A 260 g electronic controller has to stand beside the engine beam of a drone, where a rotor's wash cools it. The beam's flat underside is 24 mm wide and has two M4 threads, 32 mm apart on its centre line. The controller's base lies in the same plane, with two M4 threads at the same spacing on a parallel line 51 mm to the side; its case is 14 mm wide there and 44 mm high, with cooling fins beyond. The beam shakes with an engine turning at up to 8,500 rpm, in salt air. Fifteen are needed a year.

Both seats lie in one plane, so a flat plate under them does the job without a bend. It is laser-cut from 6061-T6, with the four 4.5 mm holes drilled in a jig.

Strength is no issue; vibration sets the thickness. The engine shakes at 8,500 / 60 = 142 Hz. Treated as a cantilever 51 mm long and 52 mm wide with 260 g at its end, a 3 mm plate would ring at about 133 Hz, almost on that. At 6 mm the same rough sum gives about 375 Hz. The controller's height lowers both figures, because it rocks as the plate bends: the 6 mm plate comes down to about 270 Hz, well above 142 Hz but almost on the engine's second order of 283 Hz. The beam's width and the controller's base stiffen the plate again, and only a bench run can show by how much. If it rings there below 283 Hz, where the second order meets it at a lower engine speed, or only just above, the plate has to be 8 mm thick, which gives about 400 Hz by the same sum, with screws 2 mm longer.

The plate is 52 by 70 mm. It covers the beam's full width on one side and ends level with the controller's case on the other, so it leaves the air to the fins free. The corners are rounded to 5 mm.

The part in FreeCAD (millimetres):

```python
"""Controller bracket. Screwed under the keel, which is the engine beam, it carries the starter controller.

The keel's centre line is at y = 0 and its underside at z = 6, the plate's top; x = 0 lies 40 mm beyond the plate's end.
"""

import FreeCAD as App
import Part
from FreeCAD import Vector

CLEAR = {3: 3.4, 4: 4.5, 5: 5.5, 6: 6.6, 8: 9.0}  # ISO 273 clearance holes
KEEL_W = 24
STARTER = (90, 14, 44)
STARTER_AT = (-61, 51)
BRACKET_L = 52
BRACKET_T = 6
BRACKET_SCREWS = (-82, -50)


def holes(d, places, low, high):
    """Upright holes."""
    return [Part.makeCylinder(d / 2, high - low, Vector(x, y, low)) for x, y in places]


BRACKET_HOLES = [(x, y) for y in (0, STARTER_AT[1]) for x in BRACKET_SCREWS]


def bracket_plate():
    near, far = -KEEL_W / 2, STARTER_AT[1] + STARTER[1] / 2
    left = sum(BRACKET_SCREWS) / 2 - BRACKET_L / 2
    plate = Part.makeBox(BRACKET_L, far - near, BRACKET_T, Vector(left, near, 0))
    corners = [e for e in plate.Edges if e.BoundBox.ZLength > BRACKET_T / 2]
    return plate.makeFillet(5, corners)


bracket = bracket_plate().cut(holes(CLEAR[4], BRACKET_HOLES, 0, BRACKET_T))

result = bracket
Part.show(result)
```
